This is the bottom of a six-door locker cabinet, 200 a year. x points to the doors, y to the rear. It fits between side walls at y = -235.5 and 353.5, a back panel at x = -222.5 and doors at x = 230. It rests on tray flanges at y = -222 to -200 and 318 to 340, with M4 nuts at x = -120 and 110, y = -212 and 330. Rivets of 4 mm join it to the walls at x = -150 and 140, to the back at y = -214, -104, 6, 112, 222 and 332, all 13 mm below its top, and to a centre post at x = -150 and 140, y = 15 and 103. A service panel's two pegs enter at x = 218, y = -110 and 228. Cables need a 36 mm way at (110, 59), a screwdriver a 16 mm one at (20.35, -105). One locker may hold all 40 kg.

One sheet of 1.52 mm 5052 aluminium, laser-cut, folded and painted, makes the whole floor, 589 by 450 mm. Lips of 20 mm turn down at both sides and the back, where they take the rivets and stiffen the edges. They stop short of the corners by 4.5 mm so that the folds don't collide. The front edge stays flat, so cartons slide in without a sill. Hands reach in over it too, and straight from the laser this cut edge would be sharp, so it is broken by 0.3 mm, above and below, before the floor is painted.

The centre post holds the middle, so the sheet spans about 227 mm from post to flange. With 400 N in one locker that is 400 × 227 / 8 / 173 mm³ = 66 MPa, about a third of yield. It will sag visibly under such a load, which I accept for the weight saved.

Rivet holes are 4.2 mm and tray holes 4.5. The pegs get 5 mm, so the panel hooks in easily.

The model, in build123d:

```python
"""Locker floor. x and y are the brief's; its top lies at z = 545."""

import math
from build123d import *

LINER_T = 1.52
STRIP_T = 3.04
FORK_T = 12.7
EDGE_BREAK = 0.3  # on cut edges that a hand meets
CLEAR = {3: 3.4, 4: 4.5, 5: 5.5, 6: 6.6, 8: 9, 12: 13}
RIVET_HOLE = 4.2
BEAM_Y = 105
BEAM_TOP = 426
SADDLE_TOP = BEAM_TOP + STRIP_T
KEEPER_X = 14
KEEPER_WAY_D = 16
FRONT_Y = -254
REAR_Y = 372
BACK_X = -224
FRAME = 17
MID_Y = (FRONT_Y + REAR_Y) / 2
ROW_Z = (545, 829, 1066)
OPEN_FRONT = FRONT_Y + FRAME
OPEN_REAR = REAR_Y - FRAME
INNER_X = (BACK_X + LINER_T, 228)
POST_HALF, RIVET_X, LIP, SHELF_BACK_RIVET = 32, (-150, 140), 20, 110
TRAY_Y = (-200, 318)
FLOOR_SCREW_X = (-120, 110)
PANEL_SCREW_Y = (-110, 228)
RISER_AT = (110, MID_Y)
RISER_D = 36


def sin(degrees):
    return math.sin(math.radians(degrees))


def tan(degrees):
    return math.tan(math.radians(degrees))


def across_y(y):
    """The plane at y, with x to the right and z up; it faces -y."""
    return Plane.XZ.offset(-y)


def polygon(points, radii=0, plane=Plane.XY):
    """A closed sketch with rounded corners."""
    radii = radii if isinstance(radii, (list, tuple)) else [radii] * len(points)
    edges, corners = [], [Vector(*p) for p in points]
    ends = []
    for k, (here, r) in enumerate(zip(corners, radii)):
        a, b = (corners[k - 1] - here).normalized(), (corners[(k + 1) % len(corners)] - here).normalized()
        half = a.get_angle(b) / 2
        start, end = (here + a * (r / tan(half)), here + b * (r / tan(half))) if r else (here, here)
        if r:
            edges.append(Edge.make_three_point_arc(start, here + (a + b).normalized() * (r / sin(half) - r), end))
        ends.append((start, end))
    edges += [Edge.make_line(ends[k - 1][1], ends[k][0]) for k in range(len(ends)) if (ends[k - 1][1] - ends[k][0]).length > 1e-6]
    face = Face(Wire(edges))
    return Sketch([plane.location * (face if face.normal_at().Z > 0 else -face)])


def folded(points, t, radii=None, plane=Plane.XY):
    """The section of a folded sheet: one face runs through points, the sheet lies to its left; radii are inside radii."""
    radii = radii or [t] * (len(points) - 2)
    corners = [Vector(*p) for p in points]
    ways = [(b - a).normalized() for a, b in zip(corners, corners[1:])]
    left = [Vector(-w.Y, w.X) for w in ways]
    shifts = [left[0], *((a + b) / (1 + a.dot(b)) for a, b in zip(left, left[1:])), left[-1]]
    other = [tuple(p + s * t)[:2] for p, s in zip(corners, shifts)]
    turns = [a.cross(b).Z > 0 for a, b in zip(ways, ways[1:])]
    near, far = [r + t * on for r, on in zip(radii, turns)], [r + t * (not on) for r, on in zip(radii, turns)]
    return polygon([*points, *other[::-1]], [0, *near, 0, 0, *far[::-1], 0], plane)


def rods(d, spots, z0, z1, plane=Plane.XY, mode=Mode.ADD):
    """Round bosses from z0 to z1, square to a plane."""
    with Locations(*(plane.location * Pos(x, y, (z0 + z1) / 2) for x, y in spots)):
        Cylinder(d / 2, abs(z1 - z0), mode=mode)


def holes(d, spots, z0, z1, plane=Plane.XY):
    """Round holes from z0 to z1, square to a plane."""
    rods(d, spots, z0, z1, plane, Mode.SUBTRACT)


def flat(place, x=0, y=0, z=0):
    """Where a point of a placed piece lies in plan."""
    return tuple((place * Pos(x, y, z)).position)[:2]


BEAMS = [Pos(0, -BEAM_Y), Pos(0, BEAM_Y)]
HOLD = BEAMS[0] * Pos(0, 0, SADDLE_TOP)
KEEPER_AT = flat(HOLD, KEEPER_X + FORK_T / 2)
FLOOR_RIVETS = [(x, ROW_Z[0] - LIP + 7) for x in RIVET_X]
SHELF_Y = [MID_Y + s * (POST_HALF + (MID_Y - POST_HALF - OPEN_FRONT - LINER_T) / 2) for s in (-1, 1)]
SILL_RIVETS = [(y + s * SHELF_BACK_RIVET, ROW_Z[0] - LIP + 7) for y in SHELF_Y for s in (-1, 0, 1)]
POST_RIVETS = [(x, MID_Y + s * (POST_HALF + LIP - 8)) for s in (-1, 1) for x in RIVET_X]
FLOOR_SCREWS = [(x, y) for y in (TRAY_Y[0] - 12, TRAY_Y[1] + 12) for x in FLOOR_SCREW_X]
PANEL_SCREWS = [(INNER_X[1] - 10, y) for y in PANEL_SCREW_Y]
WALL_FRONT = OPEN_FRONT + LINER_T
WALL_REAR = OPEN_REAR - LINER_T
FLOOR_Z = ROW_Z[0] - LINER_T
RELIEF = 4.5


def along_x(points, t, x0, x1, radii=None):
    """A folded section, seen from the doors, from x0 to x1."""
    extrude(folded(points, t, radii, Plane.YZ.offset(x0)), x1 - x0)


def along_y(points, t, y0, y1):
    """A folded section, seen along +y, from y0 to y1."""
    extrude(folded(points, t, plane=across_y(y1)), y1 - y0)


z = FLOOR_Z, ROW_Z[0]
with BuildPart() as part:
    along_x([(WALL_REAR, z[1] - LIP), (WALL_REAR, z[1]), (WALL_FRONT, z[1]), (WALL_FRONT, z[1] - LIP)], LINER_T, INNER_X[0] + RELIEF, INNER_X[1])
    along_y([(0, z[1]), (INNER_X[0], z[1]), (INNER_X[0], z[1] - LIP)], LINER_T, WALL_FRONT + RELIEF, WALL_REAR - RELIEF)
    front = part.faces().sort_by(Axis.X)[-1]  # the cut edge in the door opening
    chamfer(front.edges().sort_by(SortBy.LENGTH)[-2:], EDGE_BREAK)  # above and below
    holes(RIVET_HOLE, SILL_RIVETS, INNER_X[0], INNER_X[0] + LINER_T, Plane.YZ)
    holes(RIVET_HOLE, FLOOR_RIVETS, -400, 400, Plane.XZ)
    holes(RIVET_HOLE, POST_RIVETS, *z)
    holes(CLEAR[4], FLOOR_SCREWS, *z)
    holes(5, PANEL_SCREWS, *z)
    holes(RISER_D, [RISER_AT], *z)
    holes(KEEPER_WAY_D, [KEEPER_AT], *z)

result = part.part
```
